On each side of a large quadcopter, the front and rear arms need a tie near their outer ends, so that a knock on a motor does not swing them.

- It lies flat under both arms, which are 8 mm thick with 4.2 mm holes for M4 screws put in from above.
- With the rear arm's screw as datum and x toward the outermost front screw, the front arm's screws are at (253.8, 0) and (243.1, -13.2) mm.
- Its angle to the front arm must stay fixed.
- Axial load is up to 360 N, push or pull.
- Flat ground is 10 mm below the arms. Keep at least 3 mm clear of it, fasteners included.
- 600 a year; every gram counts.

Push decides the section, because a long thin strip buckles before it crushes. I choose 4 mm woven carbon with the warp along the brace, 11.5 mm wide. With I = 11.5 × 4³/12 = 61 mm⁴ and 60 GPa, it buckles at π² × 60,000 × 61/253.8² = about 560 N, one and a half times the load. A 3 mm strip would fail at about 240 N.

The screws come from above, so the threads belong here: 6.4 mm holes for M4 press nuts. These want 6.4 mm to any edge, and the ends swell to 13.5 mm to give 6.75 mm. With a 2 mm flange below, 4 mm remains to the ground.

At the front the strip widens to reach both screws, which fixes its angle to the arm. Inside corners are rounded at 12 mm. It is routed, and turned over it fits the other side.

CAD program (OpenSCAD, mm):

```openscad
// Long brace.

$fn = 96;

BRACE_T = 4;
NUT_HOLE = 6.4;  // left square for the teeth to cut; the KFS2-M4 wants 6.4 from its centre to any edge
ARM_ANGLE = 55;
ARM_CROSS = 20.5;
LUG_V = 10.5;
FRONT_LONG_U = [193.5, 210.5];
REAR_LONG_U = 189.5;
BRACE_W = 11.5;
BRACE_SPREAD = 17;
BRACE_BLEND = 12;
BRACE_EYE = 13.5;  // under the arms, the ends swell round their nuts
eps = 0.01;

// The x and y of a place on an arm; fore is -1 at the rear.
function from_arm(u, v = 0, fore = 1) = [
    fore * (ARM_CROSS + u * cos(ARM_ANGLE) - v * sin(ARM_ANGLE)),
    u * sin(ARM_ANGLE) + v * cos(ARM_ANGLE)
];

LONG_BRACE_SCREWS = [
    from_arm(REAR_LONG_U, LUG_V, -1),
    for (u = FRONT_LONG_U) from_arm(u, LUG_V)
];

// The screws in a brace's own frame: the origin at its rear screw, X toward its front one.
function brace_holes(screws) =
    let (
        rear = screws[0],
        along = screws[len(screws) - 1] - rear,
        x_dir = along / norm(along),
        y_dir = [-x_dir[1], x_dir[0]]
    )
    [for (place = screws) [(place - rear) * x_dir, (place - rear) * y_dir]];

holes = brace_holes(LONG_BRACE_SCREWS);
rear = holes[0];
inner = holes[1];
front = holes[2];

module slot(from, to, width) {
    hull()
        for (place = [from, to])
            translate(place) circle(d = width);
}

module outline() {
    // out and back again rounds the inside corners
    offset(r = -BRACE_BLEND)
        offset(delta = BRACE_BLEND)
            union() {
                slot(rear, front, BRACE_W);
                slot(inner, front, BRACE_EYE);
                slot(inner, front - [BRACE_SPREAD, 0], BRACE_W);
                translate(rear) circle(d = BRACE_EYE);
            }
}

difference() {
    linear_extrude(BRACE_T) outline();
    for (place = holes)
        translate([place[0], place[1], -eps])
            cylinder(d = NUT_HOLE, h = BRACE_T + 2 * eps);
}
```
